- Joins a robot's last wrist joint to the force sensor that carries the tool, and houses a small circuit board.
- Heights from the tool face, in mm. The sensor is a disc of Ø77.8, from 17 to 24. It has six M4 threads on radius 32, every 60° from 0°, and 4 mm dowels at 90° and 210° on the same radius. Inside radius 27 it must stay free.
- The tool flange below reaches up to 16 and may not touch. A foam ring between it and the sensor, Ø70 inside and Ø77 outside, keeps out dust and splashes.
- The wrist's spigot, Ø77, starts at 53.55 and stands 10 out of the wrist's housing, in which it turns; a slide ring takes up 0.8 of that. It has eight radial M3 threads 4.5 from its end, from 22.5°. A rubber band 9 wide, 1.5 thick, covers them, flush with the wrist's Ø90.
- The board is Ø72, on three M3 posts at 30°, 150° and 270°, radius 32.
- An M8 × 1 socket faces sideways at 90°, height 45.
- Torque: 54 N m.
- Dust and splashes; 1,500 a year.

Nearly every face is round about one axis, so I turn the part from thick 6061-T6 tube, then mill and drill it.

A ledge 6 mm thick at the sensor's upper face does two jobs: the sensor's screws pass through it from above, and the board's posts stand on it. Its 54 mm opening leaves the sensor's middle free. Below it a 78 mm pocket surrounds the disc, and the rim ends at 16.5 mm, clear of the tool flange by 0.5.

Above, a 74 mm room takes the board with 1 mm to spare all round. The sleeve for the spigot has a 5 mm wall, which sinks the countersunk M3 heads under the band. At 54 N m each screw carries 54 / 0.0385 / 8 = 175 N.

The socket gets a milled flat, 1 mm deep, so that its seal lies evenly. The wall there gives 7 mm of thread.

CAD program (CadQuery, mm):

```python
"""Tool housing."""

import math
import cadquery as cq

TOOL_OFFSET = 116.55
CLEAR = {3: 3.4, 4: 4.5, 5: 5.5, 6: 6.6, 8: 9, 10: 11}
SUNK_HEAD = 2.24  # ISO 10642 head over thread
LEAD_IN = 0.4
FIT = 0.02  # on the diameter of the dowels' holes
SEAM = 1
BAND_WALL = 1.5
RADIAL_SCREWS = 8
RADIAL_SINK = 0.2
R, END, BAND = 45, -53, 9
LIP_R, BORE_R = 38.5, 37
MATE = END - SEAM - BAND  # the output's mating face
TOOL_RIM = 16
TOOL_GAP = 0.5
SENSOR_AT = 17
SENSOR = 7
SENSOR_R = 39
SENSOR_RING_R = 27
SPOKES = 3
SENSOR_SCREWS = 6
RING_SCREWS_R = 32
LEDGE = 6
TOOL_POSTS = (30, 150, 270)
TOOL_MATE = TOOL_OFFSET + MATE
LEDGE_TOP = SENSOR_AT + SENSOR + LEDGE
SENSOR_PIN = 4
SOCKET_AT, SOCKET_ANGLE, SOCKET_FACE, SOCKET_FLAT = 45, 90, 44, 12


def polar(r, angle):
    return r * math.cos(math.radians(angle)), r * math.sin(math.radians(angle))


def circle_of(r, count, start=0):
    return [polar(r, start + k * 360 / count) for k in range(count)]


def chamfered(corners):
    """An outline (r, z) in which each corner that has a third number is broken by so much."""
    out = []
    for k, (r, z, *size) in enumerate(corners):
        for other in (corners[k - 1], corners[(k + 1) % len(corners)]) if size else ():
            share = size[0] / math.dist((r, z), other[:2])
            out.append((r + (other[0] - r) * share, z + (other[1] - z) * share))
        out += [] if size else [(r, z)]
    return out


def sleeve():
    """The sleeve of a wrist connection, from its shoulder round to its bore."""
    return [(R - BAND_WALL, 0), (R - BAND_WALL, BAND), (LIP_R, BAND, LEAD_IN), (LIP_R, 0), (BORE_R, 0)]


def tool_housing_section():
    low, ledge = TOOL_RIM + TOOL_GAP, SENSOR_AT + SENSOR
    return [(SENSOR_R, low, LEAD_IN), (R, low, 0.5), (R, TOOL_MATE, 0.3), *[(r, z + TOOL_MATE, *rest) for r, z, *rest in sleeve()],
            (BORE_R, LEDGE_TOP), (SENSOR_RING_R, LEDGE_TOP, LEAD_IN), (SENSOR_RING_R, ledge), (SENSOR_R, ledge)]


RING_PINS = circle_of(RING_SCREWS_R, SPOKES, SOCKET_ANGLE)[:2]

housing = (
    cq.Workplane("XZ")
    .polyline(chamfered(tool_housing_section()))
    .close()
    .revolve(360, (0, 0, 0), (0, 1, 0))
)

# the countersunk holes of the sleeve
for k in range(RADIAL_SCREWS):
    angle = (k + 0.5) * 360 / RADIAL_SCREWS
    place = cq.Plane(
        origin=(*polar(R - BAND_WALL, angle), TOOL_MATE + BAND / 2),
        xDir=(0, 0, 1),
        normal=(*polar(1, angle), 0),
    )
    housing = housing.copyWorkplane(cq.Workplane(place)).cskHole(
        CLEAR[3], 2 * (SUNK_HEAD * 1.5 + RADIAL_SINK), 90, depth=R - LIP_R
    )

housing = (
    housing.copyWorkplane(cq.Workplane("XY", origin=(0, 0, LEDGE_TOP)))
    .pushPoints(circle_of(RING_SCREWS_R, SENSOR_SCREWS))
    .hole(CLEAR[4], LEDGE)
    .pushPoints([polar(RING_SCREWS_R, a) for a in TOOL_POSTS])
    .hole(3, LEDGE)
    .pushPoints(RING_PINS)
    .hole(SENSOR_PIN + FIT, LEDGE)
)

# M8 x 1 for the tool socket, on a milled flat
socket = cq.Workplane("ZX", origin=(*polar(SOCKET_FACE, SOCKET_ANGLE), SOCKET_AT))
housing = housing.cut(socket.circle(4).extrude(-9)).cut(socket.rect(SOCKET_FLAT, R).extrude(2))

result = housing
```
